A 6205 ball bearing, 52 mm outside, locates a slow camshaft along its axis. Its outer ring rests against a lip inside the housing and must be kept from coming out on the open side. Bearing and housing end in one flat face, the datum. The housing's flange is 84 mm across and is held by four M5 screws on a 74 mm circle, at 45° to the vertical. A 32 mm washer on the shaft's end stands 4 mm out of that face and turns with the shaft. The thrust is about 0.3 kN, a twentieth of the load on the cams. Indoors, dry, 200 a year.

Only the outer ring may be touched, so the part is a flat ring. Its 46 mm bore laps the 52 mm bearing by 3 mm all round and leaves 7 mm around the turning washer.

The outside matches the flange at 84 mm, and four 5.5 mm holes let the housing's own screws hold it, so it needs no fasteners of its own.

Thickness follows from bending. Only four screws hold the ring, so it bends most along a line across its middle, midway between them. On each half, 150 N of thrust acts 15.6 mm from that line and the two screws hold 26.2 mm from it: 150 N x 10.6 mm over two sections 19 mm wide gives some 63 MPa in a 2 mm sheet, low for DC01, which yields at 140 MPa or more. Bearing and flange share one face, so the ring needs no step and can be laser-cut flat. Zinc plating is enough indoors.

CAD program (build123d, mm):

```python
"""Bearing retainer. It holds the bearing's outer ring against the housing's lip."""

import math
from build123d import *

BOTTOM = (Align.CENTER, Align.CENTER, Align.MIN)
CLEAR = {3: 3.4, 4: 4.5, 5: 5.5, 6: 6.6, 8: 9, 10: 11}  # ISO 273 medium


def sin(degrees):
    return math.sin(math.radians(degrees))


def cos(degrees):
    return math.cos(math.radians(degrees))


def circle_of(count, diameter, start=0.0):
    """Points on a bolt circle."""
    return [(diameter / 2 * cos(start + k * 360 / count), diameter / 2 * sin(start + k * 360 / count)) for k in range(count)]


HOUSING_FLANGE = (84, 8)
HOUSING_BOLTS = circle_of(4, 74, 45)
RETAINER_T = 2
HOUSING_LIP = 46

with BuildPart() as retainer:
    Cylinder(HOUSING_FLANGE[0] / 2, RETAINER_T, align=BOTTOM)
    Hole(HOUSING_LIP / 2)
    with Locations(*HOUSING_BOLTS):
        Hole(CLEAR[5] / 2)

result = retainer.part
```
